Ground crew must tell the front of a spraying drone from the side, at a distance. Its red hood ends above the lower flanks of the nose, which are black. A coloured panel on each flank carries the red further down.
- Each flank is a flat facet of glass-filled nylon that slopes inward and down at about 44 degrees.
- Free area on the facet: about 40 mm fore and aft near its top, twice that lower down, and 60 mm down the slope. Nothing may be drilled there, as electronics lie behind.
- No working load, but hands, crop and a hose jet brush past.
- The colour must match a PC-ABS hood and survive scratches.
- Two a drone, left and right; 8,000 a year.

The colour has to match the hood and outlast scratches, so I mould the panel in the same red PC-ABS. Paint would match at first and then scratch through to black.

No holes are allowed, which leaves glue. The back is therefore plain and flat over its whole area. The panel is 3 mm thick, 40 mm wide at the top and 28 mm at the bottom, and 46 mm long down the slope.

All its edges are bevelled, 20 degrees off square, and the corners have a 4 mm radius, so there is no overhang or sharp corner to pull on. The edge is still a steep step, 3 mm high and leaning in by only 1.1 mm, and crop or fingers can catch on it. The glue must therefore reach the rim all round. The bevel is also the mould's draft. The outline is symmetrical about its own centre line, so one cavity serves both flanks.

The model, in build123d:

```python
"""Cheek: the coloured panel on the nose's flank. z = 0 is its glued back; y runs down the slope from its top edge."""

import math
from build123d import *

def tan(angle):
    return math.tan(math.radians(angle))


def inset(points, by):
    """The polygon with every side moved inward."""
    corners = list(zip(points[-1:] + points[:-1], points, points[1:] + points[:1]))
    turn = math.copysign(1, sum(b[0] * c[1] - c[0] * b[1] for _, b, c in corners))
    moved = []
    for a, b, c in corners:
        m, n = (Vector(p[1] - q[1], q[0] - p[0]).normalized() * turn for p, q in ((a, b), (b, c)))
        step = (m + n) * (by / (1 + m.dot(n)))
        moved.append((b[0] + step.X, b[1] + step.Y))
    return moved


def outline(points, r=0):
    """A sketch of the polygon, its corners rounded."""
    face = Face(Wire.make_polygon([(*p, 0) for p in points]))
    return face.fillet_2d(r, face.vertices()) if r > 0 else face


def slab(points, z0, z1, draft=0, r=0, on=Plane.XY):
    """The polygon extruded from z0 to z1, narrowing by the draft."""
    foot = on * outline(points, r).moved(Location((0, 0, z0)))
    if not draft:
        return Solid.extrude(foot, on.z_dir * (z1 - z0))
    top = on * outline(inset(points, abs(z1 - z0) * tan(draft)), r).moved(Location((0, 0, z1)))
    return Solid.make_loft([foot.outer_wire(), top.outer_wire()], ruled=True)


with BuildPart() as p:
    add(slab([(-20, 0), (20, 0), (14, 46), (-14, 46)], 0, 3, 20, 4))

result = p.part
```
